The nose panel closes the front of a yard vehicle between two fenders, above a bumper that ends 330 mm over the ground, and 50 are made a year for use from -10 to 40 °C. Two 8 mm shoulder screws hold it at x = ±198 mm from the centre line and 482 mm height, where it must fit between the fenders, which end 3 mm under the body's surface, and panels that start 8.5 mm under it. A scanner's window, 84 × 47 mm, centred at 483 mm height, stands 58 mm behind the surface and needs at least 130 degrees of free view; at about 700 mm height the panel turns back under an upright fascia.

Fifty a year don't pay for an injection mould, so I vacuum form ABS and trim it on a router. The finished wall is 3 mm and lies 3.5 mm under the body's surface, which leaves 0.5 mm to the fenders and 2 mm to the panels behind.

The scanner sits deep, so the panel forms a recess round it. Its sides flare from 180 mm at the floor toward 330 mm, which opens the view to about 150 degrees. Above and below it flares by 19 degrees, so it still has 9 degrees of draft with the pull tilted 10 degrees upward. An 88 × 52 mm opening clears the window by 2 mm or more.

The left screw hole is 8.5 mm and locates the panel. The right one is 12 mm: over 396 mm and 50 K the plastic grows by 1.8 mm, and has 2 mm.

The model, in CadQuery:

```python
"""Nose."""

import math
import cadquery as cq

SIDES = (1, -1)  # left, right
WALL = 3
LAP = 3.5
SHOULDER_D = 8
PANEL_HOLE = 12
LOCATING_HOLES = (SHOULDER_D + 0.5, PANEL_HOLE)  # the left one locates the fascia, and the nose
BODY_REAR, BODY_FOOT = 640, 150
TOP_Z, TOP_RISE = 918, 0.07  # the top at y = 0, and its rise to the rear
CAGE = [
    [(0, -459, BODY_FOOT, 8), (122, -435, BODY_FOOT, 8), (505, -176, BODY_FOOT, 90), (547, 110, BODY_FOOT, 130), (549, 285, BODY_FOOT, 30), (549, BODY_REAR, BODY_FOOT, 0)],
    [(0, -368, 672, 8), (224, -332, 672, 8), (478, -160, 684, 90), (540, 110, 698, 130), (549, 285, 708, 30), (549, BODY_REAR, 716, 0)],
    [(0, -242, 699, 110), (231, -200, 699, 50), (372, -120, 706, 80), (506, 140, 719, 120), (538, 300, 733, 30), (543, BODY_REAR, 742, 0)],
    *[[(x, y, TOP_Z + TOP_RISE * y, blend) for x, y, blend in row] for row in (
        [(0, -152, 100), (210, -118, 40), (300, -58, 55), (440, 165, 110), (474, 310, 30), (484, BODY_REAR, 0)],
        [(0, -102, 90), (190, -72, 35), (264, -22, 45), (394, 184, 100), (424, 315, 30), (434, BODY_REAR, 0)])],
]
CAGE_BLENDS = [0, 10, 13, 20, 0]  # at the foot, shoulder, waist, top edge and crown
NOSE_WAY = (0, -0.985, 0.174)
NOSE_EDGE = [(0, -420, 350), (180, -377, 350), (212, -347, 482), (246, -313, 668), (250, -160, 702), (0, -203, 702)]
RECESS_Z, RECESS_MOUTH, RECESS_FLOOR, RECESS_Y, RECESS_BLEND, SCANNER_WINDOW = 483, (330, 104), (180, 64), (-400, -342), 5, (88, 52)
FENDER_FRONT_SCREW = (198, -361, 482)


def rounded_box(w, h, radius, at=(0, 0)):
    box = cq.Wire.makePolygon([cq.Vector(at[0] + u * w / 2, at[1] + v * h / 2, 0) for u, v in ((-1, -1), (1, -1), (1, 1), (-1, 1))], close=True)
    return box.fillet2D(radius, box.Vertices())


def spans(points, blends):
    """A polyline with its corners rounded, as the control points of straight and curved spans in turn."""
    out, start = [], points[0]
    for before, corner, after, blend in zip(points, points[1:], points[2:], blends[1:]):
        a, b = (corner + (p - corner) * min(blend / (p - corner).Length, 0.48) for p in (before, after))
        out += [[start, a], [a, corner, b]]
        start = b
    return out + [[start, points[-1]]]


def bezier_face(grid):
    """A Bezier patch through a grid of control points, two or three each way."""
    first, *middle, last = zip(*grid)
    face = cq.Face.makeRuledSurface(cq.Edge.makeBezier(list(first)), cq.Edge.makeBezier(list(last)))
    surface = face._geomAdaptor()
    if middle:
        surface.IncreaseDegree(len(grid) - 1, 2)
        for i, p in enumerate(middle[0], 1):
            surface.SetPole(i, 2, p.toPnt())
    return face.trim(surface.UKnot(1), surface.UKnot(2), surface.VKnot(1), surface.VKnot(2))


def front_body(inset=0, shelf_runs_on=False):
    """The front body as one solid, so far inside its outer face. The shelf may run on past the waist."""
    rows = [[(-x, y, z, b) for x, y, z, b in row[:0:-1]] + row for row in CAGE]
    rings = [[p for k, span in enumerate(spans([cq.Vector(*v[:3]) for v in row], [v[3] for v in row])) for p in span[bool(k):]] for row in rows]
    if shelf_runs_on:
        shifts = [(waist - p) * 0.6 for waist, p in zip(rings[2], rings[1])]
        rings = [[p + cq.Vector(s.x, s.y, s.z * (k == 2)) for p, s in zip(ring, shifts)] if k >= 2 else ring for k, ring in enumerate(rings)]
    net = [[p for k, span in enumerate(spans(column, CAGE_BLENDS)) for p in span[bool(k):]] for column in zip(*rings)]

    def inward(i, j):
        across = [(net[b][j] - net[a][j]).normalized() for a, b in ((i - 1, i), (i, i + 1)) if a >= 0 and b < len(net)]
        upward = [(net[i][b] - net[i][a]).normalized() for a, b in ((j - 1, j), (j, j + 1)) if a >= 0 and b < len(net[0])]
        normals = [v.cross(u).normalized() for u in across for v in upward]
        mean = sum(normals, cq.Vector()).normalized()
        way = mean * (len(normals) / sum(n.dot(mean) for n in normals))
        return cq.Vector(way.x, way.y * (0 < i < len(net) - 1), way.z * (j > 0))

    net = [[p + inward(i, j) * inset for j, p in enumerate(column)] for i, column in enumerate(net)]
    for column in net:
        column[-3:] = [cq.Vector(p.x, p.y, TOP_Z + TOP_RISE * p.y - inset) for p in column[-3:]]

    def cuts(count):
        return [(a, a + n) for start in range(0, count, 3) for a, n in ((start, 2), (start + 1, 3)) if a + n <= count]

    def curve(points):
        return [cq.Edge.makeBezier(points[a:b]) for a, b in cuts(len(points))]

    def flat(edges):
        return cq.Face.makeFromWires(cq.Wire.assembleEdges(edges))

    faces = [bezier_face([column[c:d] for column in net[a:b]]) for a, b in cuts(len(net)) for c, d in cuts(len(net[0]))]
    foot, crown = (cq.Edge.makeLine(net[0][j], net[-1][j]) for j in (0, -1))
    faces += [flat([*curve([column[j] for column in net]), line]) for j, line in ((0, foot), (-1, crown))]
    faces.append(flat([*curve(net[0]), crown, *curve(net[-1]), foot]))
    return cq.Solid.makeSolid(cq.Shell.makeShell(faces)).fix()


def both_sides(points):
    return points + [(-x, y, z) for x, y, z in points[::-1] if x]


def trim_prism(points, corner=0):
    """What lies within the outline through (x, y, z) points, seen along the nose's way."""
    plane = cq.Plane((0, 0, 0), (1, 0, 0), NOSE_WAY)
    flat = [plane.toLocalCoords(cq.Vector(*p)).toTuple()[:2] for p in points]
    sketch = cq.Sketch().polygon(flat + flat[:1])
    if corner:
        sketch = sketch.vertices().fillet(corner)
    return cq.Workplane(plane).placeSketch(sketch).extrude(1600)


def nearest(faces, at):
    """The face that is nearest a point."""
    vertex = cq.Vertex.makeVertex(*at.toTuple())
    return min(faces, key=lambda face: face.distance(vertex))


def recess(grown=0):
    """The scanner's recess in the nose."""
    (mouth_y, floor_y), sections = RECESS_Y, []
    flare = [(m - f) / 2 / (floor_y - mouth_y) for m, f in zip(RECESS_MOUTH, RECESS_FLOOR)]
    for y in (floor_y + grown, mouth_y - 20):
        w, h = (f + 2 * (floor_y - y) * slope + 2 * grown * math.hypot(1, slope) for f, slope in zip(RECESS_FLOOR, flare))
        section = rounded_box(w, h, 20 + (floor_y - y) * 0.25 + grown * 1.3, (0, RECESS_Z))
        sections.append(section.moved(cq.Location(cq.Plane.named("XZ", (0, y, 0)))))
    solid = cq.Solid.makeLoft(sections, True)
    return solid.fillet(RECESS_BLEND + grown, solid.faces(">Y").Edges())


def nose_body(inset):
    """The nose as a solid; the rim of its recess is chamfered."""
    body, hollow = front_body(LAP + inset, True), recess(inset)
    solid = body.cut(hollow).Solids()[0]
    # each edge once, running the way it does round the later of its two faces: the rim starts from there
    edges = {edge.hashCode(): edge for face in solid.Faces() for edge in face.Edges()}
    new_edges = cq.Compound.makeCompound(edges.values()).cut(*body.Edges(), *hollow.Edges()).Edges()
    rim, inner, outer = cq.Wire.assembleEdges(new_edges), [], []
    cheeks = [face for face in body.Faces() if abs(face.Center().x) < 130 and 300 < face.Center().z < 600 and face.Center().y < 0]
    for at in rim.positions([k / 48 for k in range(48)]):
        face, wall = (nearest(faces, at).normalAt(at) for faces in (cheeks, hollow.Faces()))
        middle, across = (face - wall).normalized(), (face + wall).normalized()
        on_chamfer = at - middle * ((RECESS_BLEND + WALL - inset) * (1 / middle.dot(face) - 1))
        inner.append(on_chamfer - across * 12)
        outer.append(on_chamfer + across * 12)
    ends = [[cq.Vector(p.x / 2, RECESS_Y[1] - 6, (p.z + RECESS_Z) / 2) for p in inner], [cq.Vector(p.x, RECESS_Y[0] - 40, p.z) for p in outer]]
    loops = [cq.Wire.assembleEdges([cq.Edge.makeSpline(points, periodic=True, parameters=list(range(49)))]) for points in (ends[0], inner, outer, ends[1])]
    return solid.cut(cq.Solid.makeLoft(loops, True)).Solids()[0]


NOSE_WINDOW = [(SCANNER_WINDOW[0] / 2, RECESS_Y[1], RECESS_Z + s * SCANNER_WINDOW[1] / 2) for s in SIDES]

nose = (
    cq.Workplane(obj=nose_body(0))
    .intersect(trim_prism(both_sides(NOSE_EDGE)))
    .cut(nose_body(WALL))
    .cut(trim_prism(both_sides(NOSE_WINDOW), 5))
)

# the locating holes, square to the front body
screw = cq.Vector(*FENDER_FRONT_SCREW)
out = nearest(front_body().Faces(), screw).normalAt(screw)
for side, d in zip(SIDES, LOCATING_HOLES):
    place = cq.Plane(origin=(side * screw.x, screw.y, screw.z), normal=(side * out.x, out.y, out.z))
    nose = nose.cut(cq.Workplane(place).cylinder(24, d / 2))

# A formed panel is drawn as it lies on its tool, z along the pull; this is that tool's place on the vehicle.
tool = cq.Location(cq.Plane((0, 0, 0), (1, 0, 0), NOSE_WAY)) * cq.Location((0, 0, 0), (0, 0, 1), 30)

result = cq.Workplane(obj=nose.val().moved(tool.inverse))
```
